We need a lid that keeps spray (IP65) and parcel knocks off the encoder at the rear of a servo motor. Datum: the rear shield's face, shaft axis, z rearward, y up.

The shield has a pilot lip 1.6 high, shaped as two crossed rectangles, 42 × 37.6 and 19.6 × 53.2, corners R3.8. A rubber ring 1.2 wide lies round it and needs a flat face. M3 threads sit at x ±27, y ±16.

Inside, the 35 mm encoder ends at z 20.1; loose wires reach x 20.1 and y −24.7. Through the top at z 8 passes a 9.5 × 4.2 connector, then an 11.6 mm rubber plug on a 6.2 cable seals the opening. The cable outlet's M2.5 screws, at x ±16.6, z 11.5, reach 4.4 into the lid.

Stay within x ±31, y ±30, z 40, and leave 5 mm circles free at x, y ±24.75 for a hex key. 40,000 a year.

The lid follows the lip's cross shape, which also leaves the four corners open for the hex key. It is die-cast in A380, because 40,000 a year pays for a die with one slide for the top opening. The walls' outside draft is 2°.

The hollow has 0.2 mm play round the lip. Side walls are 2.4 mm at the rim, and the flat rim covers the rubber ring but for 0.2 mm at its rounded inner edge. The lid is 23 mm deep with a 2.2 mm end, which leaves 0.7 mm behind the encoder.

The opening is drilled to 10.8 mm. The connector measures 10.3 mm across its corners and passes, and the 11.6 mm plug is then squeezed 15% between hole and cable.

The outlet's threads go into a roof about 4.7 mm thick. They break through into cored corner pockets that lie outside the seal, so they open no leak. Four M3 screws hold the lid through 4.5 mm lugs, with four fins between the lugs on each side.

The model, in build123d:

```python
"""Encoder cover."""

import functools
import math
from build123d import *

COVER_Z = 100
BODY_LENGTH = 123
SIDE_SCREWS = [(x, y) for x in (27, -27) for y in (16, -16)]  # the lid's M3 screws
SHIELD_SCREWS = [(x, y) for x in (16, -16) for y in (25.5, -25.5)]
DRAFT = 1.5
PITCH = {2.5: 0.45, 3: 0.5, 4: 0.7}
CLEARANCE = {2.5: 2.9, 3: 3.4}
COVER_X, COVER_Y, TOWER_X, TOWER_Y = 23.6, 21.4, 20.2, 29.6  # the cover's cross-shaped rim
ROOM_X, ROOM_Y, ARM_X, ARM_Y = 21.2, 19, 10, 26.8  # its room, which leaves the shield's screws outside the seal
COVER_DRAFT, COVER_END_T = 2, 2.2
FIN_YS, FIN_W, FIN_X, FIN_LAND, LUG_T = (-8.7, -2.9, 2.9, 8.7), 2.2, 30.4, 4.5, 4.5
PLUG_HOLE = 10.8  # the connector passes it, and the rubber plug seals it
OUTLET_Z = 108
OUTLET_SCREW_X, OUTLET_SCREW_Y, OUTLET_THREAD = 16.6, 3.5, 6
COVER_L = BODY_LENGTH - COVER_Z
OUTLET_SCREWS = [(OUTLET_SCREW_X, OUTLET_SCREW_Y), (-OUTLET_SCREW_X, OUTLET_SCREW_Y)]


def slope(degrees):
    return math.tan(math.radians(degrees))


COVER_TOP = Plane((0, TOWER_Y - (OUTLET_Z - COVER_Z) * slope(COVER_DRAFT), OUTLET_Z - COVER_Z), (-1, 0, 0), (0, 1, slope(COVER_DRAFT)))


def half_section(points):
    """Half of a round body's section from (radius, z) corners; a third number rounds that corner."""
    with BuildSketch(Plane.XZ) as section:
        Polygon(*[p[:2] for p in points], align=None)
        for r, z, radius in (p for p in points if len(p) == 3):
            fillet(section.vertices().sort_by_distance((r, z))[0], radius)
    return section.sketch


def drafted(outline, z, height, degrees):
    """The outline drawn from the level z over height; it narrows by the draft angle, or widens if that is negative."""
    root = Plane((0, 0, z), (1, 0, 0), (0, 0, height))
    with BuildPart() as prism:
        extrude(Pos(0, 0, z) * outline, abs(height), dir=root.z_dir)
        draft(faces().filter_by(Axis.Z, reverse=True), root, degrees)
    return prism.part


def drill_depth(size, thread):
    """Full-diameter depth of the tap drill under a blind thread."""
    return thread + 1.6 * PITCH[size]


def tapped_hole(size, thread):
    """A blind tapped hole that goes down from z = 0, with its countersink and drill point."""
    core, depth = (size - PITCH[size]) / 2, drill_depth(size, thread)
    with BuildPart() as hole:
        revolve(half_section([(0, 0), (size / 2 + 0.2, 0), (size / 2, -0.2), (size / 2, -thread), (core, -thread),
                              (core, -depth), (0, -depth - core * slope(20))]), Axis.Z)
    return hole.part


def cross(wide_x, wide_y, tall_x, tall_y, outer_r, inner_r):
    """Two crossed rectangles, given by their half sizes, with rounded corners."""
    with BuildSketch() as outline:
        Rectangle(2 * wide_x, 2 * wide_y)
        Rectangle(2 * tall_x, 2 * tall_y)
        fillet([v for v in outline.vertices() if abs(v.X) < wide_x - 0.1 and abs(v.Y) < tall_y - 0.1], inner_r)
        fillet([v for v in outline.vertices() if abs(v.X) > wide_x - 0.01 or abs(v.Y) > tall_y - 0.01], outer_r)
    return outline.sketch


def cover_room(inset=0):
    return cross(ROOM_X - inset, ROOM_Y - inset, ARM_X - inset, ARM_Y - inset, 4 - inset, 3.5 + inset)


def cover_hollow():
    with BuildPart() as hollow:
        add(drafted(cover_room(), 0, COVER_L - COVER_END_T, COVER_DRAFT + 0.2))
        fillet(faces().sort_by(Axis.Z)[-1].edges(), 1)
    return hollow.part


def plug_window(reach=1):
    """Lead for the plug's hole, formed by a slide."""
    with BuildSketch() as opening:
        Circle(PLUG_HOLE / 2 - 0.8)
    with BuildPart() as window:
        with Locations(COVER_TOP):
            add(drafted(opening.sketch, -4, 4 + reach, -6))
    return window.part


@functools.cache
def cover_casting():
    wall_end = COVER_X - COVER_L * slope(COVER_DRAFT)
    with BuildPart() as casting:
        add(drafted(cross(COVER_X, COVER_Y, TOWER_X, TOWER_Y, 2, 0.8), 0, COVER_L, COVER_DRAFT))
        fillet(faces().sort_by(Axis.Z)[-1].edges(), 0.8)
        with BuildPart(mode=Mode.PRIVATE) as fins:
            with BuildSketch():
                with GridLocations(2 * FIN_X - 9, FIN_YS[1] - FIN_YS[0], 2, len(FIN_YS)):
                    RectangleRounded(9, FIN_W + 0.4, 1.2)
            extrude(amount=COVER_L - 1, taper=DRAFT)
            with BuildSketch(Plane.XZ):
                Polygon((-FIN_X - 1, 0), (FIN_X + 1, 0), (FIN_X + 1, FIN_LAND - 2), (wall_end - 0.5, COVER_L - 1.5), (0.5 - wall_end, COVER_L - 1.5),
                        (-FIN_X - 1, FIN_LAND - 2), align=None)
            extrude(amount=15, both=True, mode=Mode.INTERSECT)
        add(fins.part)
        with BuildSketch():
            with Locations([(x - math.copysign(1.1, x), y) for x, y in SIDE_SCREWS]):
                RectangleRounded(8.8, 6, 1.5)
        extrude(amount=LUG_T, taper=DRAFT)
        add(cover_hollow(), mode=Mode.SUBTRACT)
        # cored corners, outside the seal; the upper ones are lower, and leave a thick roof for the outlet's threads
        for x, y in SHIELD_SCREWS:
            height = 4.2 if y > 0 else 6.2
            with BuildSketch(mode=Mode.PRIVATE) as corner:
                with Locations((x - math.copysign(0.6, x), math.copysign(ROOM_Y + 1.7 + height / 2, y))):
                    RectangleRounded(5.8, height, 1.2)
            add(drafted(corner.sketch, 0, 16.5, COVER_DRAFT), mode=Mode.SUBTRACT)
        add(plug_window(), mode=Mode.SUBTRACT)
    return casting.part


with BuildPart() as cover:
    add(cover_casting())
    with Locations(SIDE_SCREWS):
        Hole(CLEARANCE[3] / 2)
    with Locations([COVER_TOP.location * Pos(x, y) for x, y in OUTLET_SCREWS]):
        add(tapped_hole(2.5, OUTLET_THREAD), mode=Mode.SUBTRACT)
    with Locations(COVER_TOP):  # the grommet's seat
        CounterSinkHole(PLUG_HOLE / 2, PLUG_HOLE / 2 + 0.3, 5, 90)

result = cover.part
```
